Front plate of a robot's wrist box. It carries a rolling gripper neck and, on the left, a sliding recoil mount. Datum: roll axis at the rear face; (left, up).
- Box: ±40, −107 to 42; M4 at ±35, heights −102, −52, 37.
- Axis: 42 mm bearing ring to 6 deep, then the neck tube's 2 mm spigot; four M4 on a 52 circle.
- Motor in front at (0, −31): pilot 10, four M2.5 on 17.
- Behind: M3 posts (±29, 0); pinion cage, 4 mm dowels (±15, −30), M3 (±15, −37); board, M3 (±24, −58 and −90).
- Cable bush 6 at (−31.5, −15); 2.9 mm shroud screws (±25, −30).
- Recoil mount in front: 8 mm rods (54, 6), (78, 6); damper M14 × 1.5 (66, 25); M4 (50, 33), (81, 31), (66, 5). Its cradle slides 30 back past the plate: clear space left of 46, below −3.5.
- 220 N rearward from the recoil mount, in line with the barrel at (83, −44); 18 N m from the payload.
- 20 yearly, outdoors.

Bearing, gears and motor depend on each other's position, and so do the recoil rods and their damper, so one milled plate holds them all.

It is 8 thick: 6 for the bearing ring and 2 for the tube's spigot, which share one 42 mm bore and so line up. Motor and pinion cage are placed from the same axis, which sets the gears' distance of 31.

The recoil mount hangs on an ear beside the box. 220 N in line with the barrel, 43 mm from the box's edge, bends the ear's 44.5 × 8 root with 20 MPa and twists it with about 17. That is little for 7075, and the depth is wanted anyway for the damper's thread.

Below the gears the plate only closes the box and carries a small board, so it is pocketed from behind to 2 mm. Bosses stay round the screws and board posts, with ribs where two bosses stand too close for the cutter.

The box screws are countersunk, so that the front stays flat.

The model, in build123d:

```python
"""Gear plate. Its ear carries the recoil mount.
x points forward, y left, z up; the rear face lies at x = 191, the roll axis at y = 0, z = 74."""

import math
from build123d import *

def polar(r, angle):
    return r * math.cos(math.radians(angle)), r * math.sin(math.radians(angle))


def circle_of(d, count, start=0):
    return [polar(d / 2, start + 360 * k / count) for k in range(count)]


def corners(x, y):
    return [(x, y), (-x, y), (-x, -y), (x, -y)]


THREADS = {2.5: (0.45, 2.05, 2.9), 3: (0.5, 2.5, 3.4), 4: (0.7, 3.3, 4.5), 5: (0.8, 4.2, 5.5), 6: (1, 5, 6.6), 8: (1.25, 6.8, 9), 14: (1.5, 12.5, 14.5)}
SUNK_HEADS = {3: (6.72, 1.86, 2), 4: (8.96, 2.48, 2.5), 5: (11.2, 3.1, 3)}
BEARINGS = {"686": (6, 13, 5), "688": (8, 16, 5), "608": (8, 22, 7), "6701": (12, 18, 4), "6702": (15, 21, 4), "6802": (15, 24, 5), "7902": (15, 28, 7), "6904": (20, 37, 9), "6806": (30, 42, 7), "6808": (40, 52, 7)}
LEAD_IN = 0.4  # chamfer on bores and spigots
GRIP = 0.01
WRIST_HALF = 40
WRIST_LOW = -33
HOUSING_FRONT = 191
HOUSING_TOP = 116
WALL = 2
GEAR_PLATE_T, GEAR_PLATE_SCREWS = 8, [(s * 35, z) for s in (-1, 1) for z in (-28, 22, 111)]
ROLL_Z = 74
ROLL_TEETH = (46, 16)
ROLL_SCREWS = circle_of(52, 4, 45)
ROLL_POSTS = ((-29, 0), (29, 0))
ROLL_CABLE = (-31.5, -15)
ROLL_PINION = sum(ROLL_TEETH) / 2
CAGE_DOWELS, CAGE_SCREWS = [[(s * 15, y - ROLL_PINION) for s in (-1, 1)] for y in (1, -6)]
SHROUD_LOW = 29
SHROUD_SCREWS = ((-25, -30), (25, -30))
CRADLE_OUT = 91
CRADLE_BASE = (47.5, 84.5, 70.5)
RECOIL_LOW = CRADLE_BASE[2] + 0.5
RECOIL_RODS, RECOIL_ROD, RECOIL_SCREWS = ((54, 80), (78, 80)), (8, 90), ((50, 107), (81, 105), (66, 79))
DAMPER_AT = (66, 99)
DAMPER = (14, 72, 5)
TOOL_BOARD, TOOL_BOARD_Z = (56, 40), 0  # the small board behind the plate: width and height, and z of its middle
TOOL_HOLES = corners(TOOL_BOARD[0] / 2 - 4, TOOL_BOARD[1] / 2 - 4)
PIN_SEATS = {4: 3.98, 5: 4.97, 8: 7.97}  # reamed tight for hardened dowels
DOWN = (Align.CENTER, Align.CENTER, Align.MAX)
CUT = Mode.SUBTRACT
X, Y, Z = Vector(1, 0, 0), Vector(0, 1, 0), Vector(0, 0, 1)


def facing(point, normal, x_dir=None):
    """A place whose z looks out of the work."""
    return Plane(origin=point, x_dir=x_dir, z_dir=normal).location


def spots(points, z, normal=Z):
    return [facing((x, y, z), normal, X) for x, y in points]


def outline(*points, radius=0, plane=Plane.XY):
    """A flat shape through points (x, y) or (x, y, corner radius)."""
    with BuildSketch(plane) as shape:
        Polygon(*[p[:2] for p in points], align=None)
        for p in points:
            if r := (p[2] if len(p) > 2 else radius):
                fillet(shape.vertices().sort_by_distance((*p[:2], 0))[0], r)
    return shape.sketch


def milled(shape, cutter, plane=Plane.XY, wall=0, bosses=(), keep=()):
    """What a cutter of that diameter clears of a flat shape, inside its wall, round its screw bosses and round what is kept."""
    r = cutter / 2 + 0.2
    kept = [grown(face, r) for solid in keep for face in solid.faces()]
    with BuildSketch(plane) as pocket:
        add(grown(shape, -wall - r))
        if bosses:
            with Locations(*bosses):
                Circle(4 + r, mode=CUT)
        for solid in kept:
            add(solid, mode=CUT)
        offset(amount=r)
    return pocket.sketch


def grown(shape, by):
    with BuildSketch() as larger:
        add(shape)
        offset(amount=by)
    return larger.sketch


def discs(d, *centres):
    with BuildSketch() as shape:
        with Locations(*centres):
            Circle(d / 2)
    return shape.sketch


def between(x0, x1, y0, y1):
    return outline((x0, y0), (x1, y0), (x1, y1), (x0, y1))


def rib(a, b, width):
    with BuildSketch() as shape:
        SlotCenterPoint((Vector(a) + Vector(b)) / 2, b, width)
    return shape.sketch


def bored(places, d, depth):
    with Locations(*places):
        Cylinder(d / 2, depth, align=DOWN, mode=CUT)


def seat(places, d, depth):
    """A bore with a lead-in."""
    bored(places, d, depth)
    with Locations(*places):
        Cone(d / 2, d / 2 + LEAD_IN, LEAD_IN, align=DOWN, mode=CUT)


def clearance(places, size, depth):
    bored(places, THREADS[size][2], depth)


def tapped(places, size, depth, through=False):
    """A blind thread is drilled two and a half pitches deeper."""
    pitch, drill, _ = THREADS[size]
    bored(places, size, depth)
    if not through:
        bored(places, drill, depth + 2.5 * pitch)


def countersunk(places, size, depth):
    clearance(places, size, depth)
    head, height, _ = SUNK_HEADS[size]
    with Locations(*places):
        Cone(size / 2, head / 2, height, align=DOWN, mode=CUT)


def on_roll(x):
    """On the roll axis: z forward, y up."""
    return facing((x, 0, ROLL_Z), X, Y)


ROLL_MOTOR_SCREWS = [(x, y - ROLL_PINION) for x, y in circle_of(17, 4, 45)]


def on_ear(points, forward=0):
    return [facing((HOUSING_FRONT + forward, y, z), -X) for y, z in points]


front, back = on_roll(HOUSING_FRONT + GEAR_PLATE_T), on_roll(HOUSING_FRONT)
posts = [(y, TOOL_BOARD_Z + z) for y, z in TOOL_HOLES]
with BuildPart() as plate:
    ear = ((WRIST_HALF, RECOIL_LOW + 0.5, 6.2), (CRADLE_OUT - 4, RECOIL_LOW + 0.5), (CRADLE_OUT - 4, HOUSING_TOP - 8), (CRADLE_OUT - 12, HOUSING_TOP))
    extrude(outline((-WRIST_HALF, HOUSING_TOP), (-WRIST_HALF, WRIST_LOW), (WRIST_HALF, WRIST_LOW), *ear, radius=3, plane=Plane.YZ.offset(HOUSING_FRONT)), GEAR_PLATE_T, dir=X)
    lower = between(WALL - WRIST_HALF, WRIST_HALF - WALL, WRIST_LOW + WALL, SHROUD_LOW - 2)
    ribs = [rib(post, screw, 6) for post in posts for screw in GEAR_PLATE_SCREWS if post[1] < 0 and math.dist(post, screw) < 20]  # where the cutter has no way between two bosses
    extrude(milled(lower, 8, Plane.YZ.offset(HOUSING_FRONT), keep=[discs(12, *GEAR_PLATE_SCREWS), discs(8, *posts), *ribs]), GEAR_PLATE_T - WALL, dir=X, mode=CUT)
    tapped(on_ear(posts), 3, 4.5)
    seat([front], BEARINGS["6806"][1] - GRIP, GEAR_PLATE_T)
    bored([front * Pos(0, -ROLL_PINION)], 10, GEAR_PLATE_T)
    bored([front * Pos(*ROLL_CABLE)], 6, GEAR_PLATE_T)
    clearance([front * at for at in spots(ROLL_MOTOR_SCREWS, 0)], 2.5, GEAR_PLATE_T)
    bored([back * at for at in spots(ROLL_MOTOR_SCREWS, 0, -Z)], 5.2, 4)
    tapped([front * at for at in spots(ROLL_SCREWS, 0)], 4, GEAR_PLATE_T, through=True)
    tapped([front * at for at in spots([*ROLL_POSTS, *CAGE_SCREWS], 0)], 3, GEAR_PLATE_T, through=True)
    bored([front * at for at in spots(CAGE_DOWELS, 0)], PIN_SEATS[4], GEAR_PLATE_T)
    clearance([front * at for at in spots(SHROUD_SCREWS, 0)], 3, GEAR_PLATE_T)
    countersunk([facing((HOUSING_FRONT + GEAR_PLATE_T, y, z), X) for y, z in GEAR_PLATE_SCREWS], 4, GEAR_PLATE_T)
    clearance(on_ear(RECOIL_SCREWS), 4, GEAR_PLATE_T)
    bored(on_ear(RECOIL_RODS), RECOIL_ROD[0] + 0.02, GEAR_PLATE_T)
    tapped(on_ear([DAMPER_AT]), DAMPER[0], GEAR_PLATE_T, through=True)

result = plate.part
```
